Main shaft of a hand-cranked rack press. A gear drives it for pressing, and a crank on its end for the quick return.

Positions run along the shaft from the rack's axis, plus toward the crank.

- Rack at 0: module 2.5, moved 78.5 mm a turn; its tooth tips are 11 mm from the shaft's axis.
- Left bush: 18 mm bore, −38 to −15, with a 3 mm washer, 19 mm bore, at each end.
- Beyond it a spring of 27 mm outside diameter, fitted length 23 mm, a 2.5 mm washer and an M10 lock nut.
- Gear: 20 mm bore, 33 to 64, with a 6 × 6 × 28 key centred at 48.5.
- Right bush: 16 mm bore, 66 to 86.
- Crank socket: 100 to 121, with six inward keys 3.3 mm wide.
- The shaft goes in from the left through a 32 mm bore.
- Worst loads: 124 N·m from gear to rack, 10.5 kN at the rack, 28 N·m from the crank.
- 3,000 a year.

A feed of 78.5 mm at module 2.5 means ten teeth. I cut them on the shaft itself, because a separate pinion this small has no room for a key. A profile shift of 0.4 strengthens the roots and leaves a 20.75 mm root diameter, just above the gear seat, so the hob runs out over it. The tips are at 31 mm and pass the 32 mm bore.

From the pinion the diameters fall toward the crank, 20 then 16 mm, so gear and bush slide on. Bending is worst beside the pinion: about 211 N·m on the 20 mm seat gives 270 MPa. I use 420 stainless bar with 600 MPa yield, then harden and grind it.

At the left, an M10 end leaves a shoulder at −64. The nut tightens against it, which fixes the spring's length. Six milled flutes take the crank and run out at about 88, just clear of the bush.

CAD program (CadQuery, mm):

```python
"""Fast shaft."""

from math import acos, cos, degrees, pi, radians, sin, tan
import cadquery as cq

HALF_SPAN = 84
RACK_PINION = (2.5, 10, 0.4, 31)
BACKLASH = 0.12
SHAFT_BUSH_BORE, SHAFT_BUSH_L = 16, 18
FAR_BUSH_BORE, FAR_BUSH_L, FAR_BUSH_THICK = 18, 20, 3
PLAY = 0.07
END_PLAY = 0.3
FAR_X = -35
OUTER_X = HALF_SPAN - SHAFT_BUSH_L
GEAR_X = 33
GEAR_W = 16
HUB_L = 15
GEAR_SEAT = 20
KEY_W = 6
KEY_L = 28
KEY_DEPTH = 3.5
KEY_X = GEAR_X + (GEAR_W + HUB_L) / 2
PINION_X, SHOULDER_R = 12, 1
FLUTES, FLUTE_W, FLUTE_ROOT, FLUTE_R, FLUTE_X, SHAFT_END, CENTRE_DEPTH = 6, 3.5, 12.4, 12.5, 94, 121, 3  # the end that takes the crank
THRUST_T = 3
DRAG_L = 23
DRAG_THREAD = 10
DRAG_X = FAR_X - FAR_BUSH_THICK - THRUST_T - DRAG_L
SHAFT_TAIL = DRAG_X - 16


def polar(r, angle):
    return r * cos(radians(angle)), r * sin(radians(angle))


def half_tooth(gear, r):
    """Half the angle that a 20 degree involute tooth takes up at radius r."""
    m, z, shift, _ = gear
    pressure = radians(20)
    roll = acos(min(m * z / 2 * cos(pressure) / r, 1))
    return degrees((pi / 2 + 2 * shift * tan(pressure) - BACKLASH / m) / z + tan(pressure) - pressure - tan(roll) + roll)


def root_d(gear):
    m, z, shift, _ = gear
    return m * (z + 2 * shift - 2.5)


def toothed(gear):
    """Outline of a spur gear with a tooth on +x."""
    m, z, _, outside = gear
    root, tip = root_d(gear) / 2, outside / 2
    start = max(m * z / 2 * cos(radians(20)), root + 0.2 * m)
    radii = [start + (tip - start) * k / 4 for k in range(5)]
    foot = half_tooth(gear, start) + degrees(0.15 * m / root)
    outline = cq.Workplane("XY").moveTo(*polar(root, -foot))
    for k in range(z):
        mid = 360 * k / z
        rise = [polar(r, mid - half_tooth(gear, r)) for r in radii]
        fall = [polar(r, mid + half_tooth(gear, r)) for r in reversed(radii)]
        outline = (
            outline.lineTo(*rise[0])
            .spline(rise[1:], includeCurrent=True)
            .threePointArc(polar(tip, mid), fall[0])
            .spline(fall[1:], includeCurrent=True)
            .lineTo(*polar(root, mid + foot))
            .threePointArc(polar(root, mid + 180 / z), polar(root, mid + 360 / z - foot))
        )
    return outline.close()


def stepped(steps, end):
    """A shaft along z from its (start, diameter) steps, with both ends chamfered."""
    stops = [z for z, _ in steps[1:]] + [end]
    shaft = cq.Workplane("XY")
    for (start, d), stop in zip(steps, stops):
        shaft = shaft.union(cq.Workplane("XY", origin=(0, 0, start)).circle(d / 2).extrude(stop - start))
    return shaft.faces("<Z or >Z").edges().chamfer(1)


def cut_teeth(gear, start, end):
    """The gaps that the hob takes out between two places along z."""
    teeth = toothed((*gear[:3], gear[3] + 0.1)).extrude(end - start)
    gaps = cq.Workplane("XY").circle(gear[3] / 2 + 1).extrude(end - start).cut(teeth)
    return gaps.translate((0, 0, start))


OUTER_END = (OUTER_X - END_PLAY, SHAFT_BUSH_BORE - PLAY)
FAST_STEPS = [(SHAFT_TAIL, DRAG_THREAD), (DRAG_X, FAR_BUSH_BORE - PLAY), (FAR_X + FAR_BUSH_L + THRUST_T, RACK_PINION[3]), (PINION_X, GEAR_SEAT - 0.03), OUTER_END]


def fluted(steps):
    """A gear shaft's blank, with its centre hole and the flutes for the crank, which run out with the cutter's radius."""
    shaft = stepped(steps, SHAFT_END)
    flute = (
        cq.Workplane("YZ")
        .center(FLUTE_ROOT / 2 + FLUTE_R, SHAFT_END)
        .slot2D(2 * (SHAFT_END - FLUTE_X) + 2 * FLUTE_R, 2 * FLUTE_R, 90)
        .extrude(FLUTE_W / 2, both=True)
    )
    for k in range(FLUTES):
        shaft = shaft.cut(flute.rotate((0, 0, 0), (0, 0, 1), 360 * k / FLUTES))
    centre = (
        cq.Workplane("XZ")
        .polyline([(0, SHAFT_END - CENTRE_DEPTH), (CENTRE_DEPTH * tan(radians(30)), SHAFT_END), (0, SHAFT_END)])
        .close()
        .revolve(360, (0, 0, 0), (0, 1, 0))
    )
    return shaft.cut(centre)


# the corner between the pinion and the gear's seat
corner = cq.selectors.BoxSelector(
    (-GEAR_SEAT / 2 - 1, -GEAR_SEAT / 2 - 1, PINION_X - 0.1),
    (GEAR_SEAT / 2 + 1, GEAR_SEAT / 2 + 1, PINION_X + 0.1),
    boundingbox=True,
)
keyway = (
    cq.Workplane("YZ", origin=(KEY_DEPTH - GEAR_SEAT / 2, 0, KEY_X))
    .slot2D(KEY_L, KEY_W, 90)
    .extrude(-KEY_W)
)

result = (
    fluted(FAST_STEPS)
    .edges(corner)
    .fillet(SHOULDER_R)
    .cut(cut_teeth(RACK_PINION, FAST_STEPS[2][0], PINION_X + SHOULDER_R))
    .cut(keyway)
)
```
